Closes the rear of a 57 mm square stepper motor and carries its rear bearing and encoder. The rotor's air gap is 0.08 mm. Distances run back from the stator's end face.

- Stator: 56.4 mm square with 9.4 x 9.2 mm corner channels, 35 H6 bore, flange sealant on its end face. Coil ends fill the room from 18.6 mm radius out to an octagon 25 mm to its flats, 8.2 mm back; toward -y a board tab spans 17.3 to 26.5 mm from the axis.
- Bearing: 30 x 7, sliding, rear face at 8 mm; 34 N radial, 75 N axial. Shaft 16.9 mm.
- M3 screws from both ends at (±25, ±16).
- Encoder cover: rim at 11.5 mm, bore 50 H8, 4 deep; O-ring cord 1 mm.
- Encoder board: face at 15 mm; on radius 20.5, M2.5 screws at 45, 225, 315° and 2.5 m6 dowels at 135, 300°.
- Cable cover: seat 28.2 mm from the axis toward -y; M2.5 screws in sealing thread lock at x ±12.5, 6 mm back. An 11.5 x 1.9 plug enters at 7.2 mm.
- IP65; 10,000 a year.

The small air gap decides the machining. The bell centres in the stator bore by a 35 mm spigot, 2 mm high, and that spigot and the 30 H6 bearing seat are turned in one chucking.

The blank is a die casting in A380, which pays at 10,000 a year and forms the octagonal pocket without cutting. The pocket is 9 mm deep, 0.8 mm more than the coil end needs. The bearing hub is cut flat 16.7 mm from the axis, which, after draft, clears the board tab by 0.4 mm.

The M3 holes are tapped right through, so screws from both ends share them. Behind, a 49.95 mm spigot enters the cover. Its groove floor of 48.4 mm leaves 0.8 mm for the 1 mm cord. The spigot's end face, 15 mm back, carries the encoder board; dowel holes reamed to 2.48 mm grip the pins.

The plug's window is 14 x 3.6 mm and closed all round, so the rim still seals on the stator. The cable cover's M2.5 holes break through into the pocket, so thread lock must seal them.

The model, in build123d:

```python
"""Rear bell."""

import math
from functools import cache
from build123d import *

REAR_STUB = 6
COVER_LENGTH = 20
REAR_BELL_LENGTH = 11.5
Z_COVER = REAR_STUB
Z_REAR_BELL = Z_COVER + COVER_LENGTH
FRAME = 57
STACK_SIZE = 56.4
REAR_BELL_SIZE = 56.8
CHANNEL = (9.4, 9.2)  # corner channel, from the side and from the cable face
CHANNEL_R, EDGE_R = 4, 2
TIE_X, TIE_Y = 25, 16
M3 = 3
M2_5 = 2.5
STOCK = 0.4  # on faces that are machined
DRAFT, CORE_DRAFT = 0.75, 2
CORE_R = 0.5
LEAD_IN, RELIEF = 0.3, 0.3
BELL_POCKET, BELL_POCKET_R = 25.5, 2  # octagonal room for the coil ends, axis to flat
BELL_FLOOR = 2.5
HUB_D, HUB_SPIGOT_D, HUB_SPIGOT_HIGH = 36, 35, 2  # each bell centres in the stator bore
SEAT_D, SEAT_RELIEF_D, SEAT_RELIEF_DEEP = 30, 26, 0.5  # bearing seat, H6: the ring slides
REAR_SEAT_FLOOR = 3.5
SHAFT_HOLE_D = 20
HUB_FLAT, TAB_ROOM = 16.7, 1.4  # room for the board tab, at its inner and outer ends
LEAD_WINDOW, LEAD_WINDOW_R, LEAD_WINDOW_AT = (14, 3.6), 1.6, 4.8  # closed all round, so the rim seals on the stack
SPIGOT_D, SPIGOT_BORE, SPIGOT_HIGH = 49.95, 45, 3.5  # carries the encoder cover
GROOVE_D, GROOVE_WIDE, GROOVE_FROM = 48.4, 1.5, 0.9
BOSS_D, BOSS_CIRCLE, BOSS_ANGLES = 6, 20.5, (45, 225, 315)  # for the encoder board
DOWEL_ANGLES = (135, 300)
DOWEL_DEEP, DOWEL_DRILL, DOWEL_DRILL_DEEP = 4, 2.3, 4.5
DOWEL_REAM = 2.48  # a press fit for the m6 pin, also in the warm bell: nothing else keeps it off the code disc
POLES = 8
PAD_Y = STACK_SIZE / 2  # its seat is level with the stack
HOOD_SCREW_X, HOOD_SCREW_Z = 12.5, (15.5, 31.5)  # z from the shaft's rear end, as for Z_REAR_BELL
TIES = [(sx * TIE_X, sy * TIE_Y) for sx, sy in ((1, 1), (-1, 1), (-1, -1), (1, -1))]
BOSSES, DOWELS = ([(BOSS_CIRCLE * math.cos(math.radians(a)), BOSS_CIRCLE * math.sin(math.radians(a))) for a in angles] for angles in (BOSS_ANGLES, DOWEL_ANGLES))
HOOD_SCREWS = [(sx * HOOD_SCREW_X, z) for z in HOOD_SCREW_Z for sx in (-1, 1)]
POLE_STEP = 360 / POLES


def polar(r, angle):
    return r * math.cos(math.radians(angle)), r * math.sin(math.radians(angle))


def lean(height, angle):
    return height * math.tan(math.radians(angle))


def level(z):
    return Plane.XY.offset(z)


def frame_outline(size, channel=CHANNEL):
    """The square frame with its four corner channels."""
    with BuildSketch(mode=Mode.PRIVATE) as outline:
        Rectangle(size, size - 2 * channel[1])
        Rectangle(size - 2 * channel[0], size)
        fillet([v for v in outline.vertices() if max(abs(v.X), abs(v.Y)) < size / 2 - 1], CHANNEL_R)
        fillet([v for v in outline.vertices() if max(abs(v.X), abs(v.Y)) > size / 2 - 0.01], EDGE_R)
    return outline.sketch


def octagon(to_flat, radius, more=0):
    """Its flat toward -y lies further out by more."""
    with BuildSketch(mode=Mode.PRIVATE) as shape:
        Rectangle(2 * to_flat, 2 * to_flat, rotation=POLE_STEP)
        with Locations((0, -more / 2)):
            Rectangle(2 * to_flat, 2 * to_flat + more, mode=Mode.INTERSECT)
        fillet(shape.vertices(), radius)
    return shape.sketch


def half_section(points):
    """A closed (radius, z) outline, to be revolved about z."""
    with BuildSketch(Plane.XZ, mode=Mode.PRIVATE) as section:
        with BuildLine():
            Polyline(*points, close=True)
        make_face()
    return section.sketch


def hub(flat=None):
    with BuildSketch(mode=Mode.PRIVATE) as shape:
        Circle(HUB_D / 2)
        if flat:
            split(bisect_by=Plane.XZ.offset(flat), keep=Keep.BOTTOM)
            fillet([v for v in shape.vertices() if abs(v.Y + flat) < 0.01], BELL_POCKET_R)
    return shape.sketch


def bell_pocket(mouth, floor, socket=False):
    """The octagonal room between the levels mouth and floor, round the bearing hub."""
    way = math.copysign(1, floor - mouth)
    with BuildPart(mode=Mode.PRIVATE) as pocket:
        with BuildSketch(level(mouth)):
            add(octagon(BELL_POCKET, BELL_POCKET_R, TAB_ROOM if socket else 0))
            add(hub(socket and HUB_FLAT), mode=Mode.SUBTRACT)
        extrude(amount=abs(floor - mouth), dir=(0, 0, way), taper=CORE_DRAFT)
        fillet(pocket.faces().sort_by(Axis.Z)[-1 if way > 0 else 0].edges(), CORE_R)
    return pocket.part


def cored(d, mouth, floor):
    """A round core for a bore of diameter d; it leaves STOCK - 0.1 a side at the mouth, and more toward the floor by its draft."""
    r = d / 2 - STOCK + 0.1
    core = half_section([(0, mouth), (r, mouth), (r - lean(abs(floor - mouth), CORE_DRAFT), floor), (0, floor)])
    return core.face().fillet_2d(CORE_R, [v for v in core.vertices() if v.X > 1 and abs(v.Z - floor) < 0.01])


def padded(size, channel=CHANNEL):
    """The frame, with stock on the side where the cable cover's seat is milled."""
    with BuildSketch(mode=Mode.PRIVATE) as outline:
        add(frame_outline(size, channel))
        with Locations((0, -size / 2)):
            RectangleRounded(size - 2 * (channel[0] + EDGE_R), 2 * STOCK, 0.3)
    return outline.sketch


def hub_spigot(face, way):
    """From the hub's end out over the face that lies on the stack."""
    end, root = face + way * HUB_SPIGOT_HIGH, face - way * RELIEF
    return [(HUB_SPIGOT_D - 2 * LEAD_IN, end), (HUB_SPIGOT_D, end - way * LEAD_IN), (HUB_SPIGOT_D, root), (HUB_D + 2, root), (HUB_D + 4, face), (2 * FRAME, face)]


def turned_off(outline, beyond):
    """What the lathe takes off: all between the axis, the outline and the level beyond."""
    return half_section([(0, outline[0][1]), *[(d / 2, z) for d, z in outline], (outline[-1][0] / 2, beyond), (0, beyond)])


@cache
def rear_bell_casting():
    """z = 0 is the face under the encoder cover."""
    top, ring_end = REAR_BELL_LENGTH + STOCK, -SPIGOT_HIGH - STOCK
    with BuildPart() as bell:
        extrude(level(-STOCK) * padded(REAR_BELL_SIZE), amount=top + STOCK, dir=(0, 0, 1), taper=DRAFT)
        extrude(level(top) * hub(HUB_FLAT), amount=HUB_SPIGOT_HIGH, taper=CORE_DRAFT)
        add(bell_pocket(top, BELL_FLOOR, socket=True), mode=Mode.SUBTRACT)
        revolve(cored(SEAT_D, top + HUB_SPIGOT_HIGH, REAR_SEAT_FLOOR + STOCK), Axis.Z, mode=Mode.SUBTRACT)
        with BuildSketch(level(-STOCK)):
            Circle(SPIGOT_D / 2 + STOCK + 0.1)
        extrude(amount=-SPIGOT_HIGH, taper=CORE_DRAFT)
        fillet(bell.edges().filter_by_position(Axis.Z, -STOCK - 0.01, 0.01 - STOCK).sort_by(SortBy.LENGTH)[-1], CORE_R)
        with BuildSketch(level(ring_end)) as room:  # behind the encoder board, between its bosses
            Circle(SPIGOT_BORE / 2)
            for a in BOSS_ANGLES + DOWEL_ANGLES:
                with Locations(polar(BOSS_CIRCLE + 2, a)):
                    SlotCenterToCenter(4, BOSS_D, rotation=a, mode=Mode.SUBTRACT)
            nook = room.vertices().sort_by_distance(polar(BOSS_CIRCLE, (BOSS_ANGLES[2] + DOWEL_ANGLES[1]) / 2))[0]  # where two bosses run together
            fillet([nook, *[v for v in room.vertices() if abs(math.hypot(v.X, v.Y) - SPIGOT_BORE / 2) < 0.01 and abs(v.Y) > 1]], 1)
        extrude(amount=-ring_end, taper=2 * CORE_DRAFT, mode=Mode.SUBTRACT)
        fillet(bell.edges().filter_by_position(Axis.Z, -0.01, 0.01), CORE_R)
    return bell.part


REAR_SEAT = [
    (SEAT_D + 2 * LEAD_IN, REAR_BELL_LENGTH + HUB_SPIGOT_HIGH), (SEAT_D, REAR_BELL_LENGTH + HUB_SPIGOT_HIGH - LEAD_IN),
    (SEAT_D, REAR_SEAT_FLOOR), (SEAT_RELIEF_D, REAR_SEAT_FLOOR), (SEAT_RELIEF_D - 1, REAR_SEAT_FLOOR - SEAT_RELIEF_DEEP),
    (SHAFT_HOLE_D, REAR_SEAT_FLOOR - SEAT_RELIEF_DEEP), (SHAFT_HOLE_D, -1),
]
SPIGOT = [(SPIGOT_D - 2 * LEAD_IN, -SPIGOT_HIGH), (SPIGOT_D, LEAD_IN - SPIGOT_HIGH), (SPIGOT_D, 0), (2 * FRAME, 0)]


def mill_pad(z0):
    """The cable cover's seat and its two tapped holes, on the casting that starts at z0."""
    with BuildPart(mode=Mode.PRIVATE) as cut:
        with Locations((0, -PAD_Y, 0)):
            Box(FRAME, 2, 2 * FRAME, align=(Align.CENTER, Align.MAX, Align.CENTER))
        with BuildSketch(Plane.XZ.offset(PAD_Y)):
            with Locations(*[(x, z - z0) for x, z in HOOD_SCREWS if 0 < z - z0 < COVER_LENGTH]):
                Circle(M2_5 / 2)
        extrude(amount=-9)
    return cut.part


def dowel_hole():
    """Drilled and reamed, from z = 0 up."""
    r, drill = DOWEL_REAM / 2, DOWEL_DRILL / 2
    with BuildPart(mode=Mode.PRIVATE) as hole:
        revolve(half_section([(0, 0), (r, 0), (r, DOWEL_DEEP), (drill, DOWEL_DEEP), (drill, DOWEL_DRILL_DEEP), (0, DOWEL_DRILL_DEEP + lean(drill, 31))]), Axis.Z)
    return hole.part


with BuildPart() as bell:
    add(rear_bell_casting())
    revolve(turned_off(hub_spigot(REAR_BELL_LENGTH, 1), 20), Axis.Z, mode=Mode.SUBTRACT)
    revolve(turned_off(REAR_SEAT[::-1], 20), Axis.Z, mode=Mode.SUBTRACT)
    revolve(turned_off(SPIGOT, -6), Axis.Z, mode=Mode.SUBTRACT)
    with BuildSketch(level(-GROOVE_FROM)):  # O-ring groove
        Circle(SPIGOT_D / 2 + 1)
        Circle(GROOVE_D / 2, mode=Mode.SUBTRACT)
    extrude(amount=-GROOVE_WIDE, mode=Mode.SUBTRACT)
    with Locations(*TIES):  # tapped through: tie screws from the front, cover screws from behind
        Hole(M3 / 2)
    with Locations(*[(x, y, 0) for x, y in BOSSES]):
        Cylinder(M2_5 / 2, 2 * (SPIGOT_HIGH + 1), mode=Mode.SUBTRACT)
    with Locations(*[(x, y, -SPIGOT_HIGH) for x, y in DOWELS]):
        add(dowel_hole(), mode=Mode.SUBTRACT)
    add(mill_pad(Z_REAR_BELL), mode=Mode.SUBTRACT)
    with BuildSketch(Plane.XZ.offset(PAD_Y)):  # the phase plug goes in through this window
        with Locations((0, LEAD_WINDOW_AT)):
            RectangleRounded(*LEAD_WINDOW, LEAD_WINDOW_R)
    extrude(amount=-3, mode=Mode.SUBTRACT)

result = bell.part
```
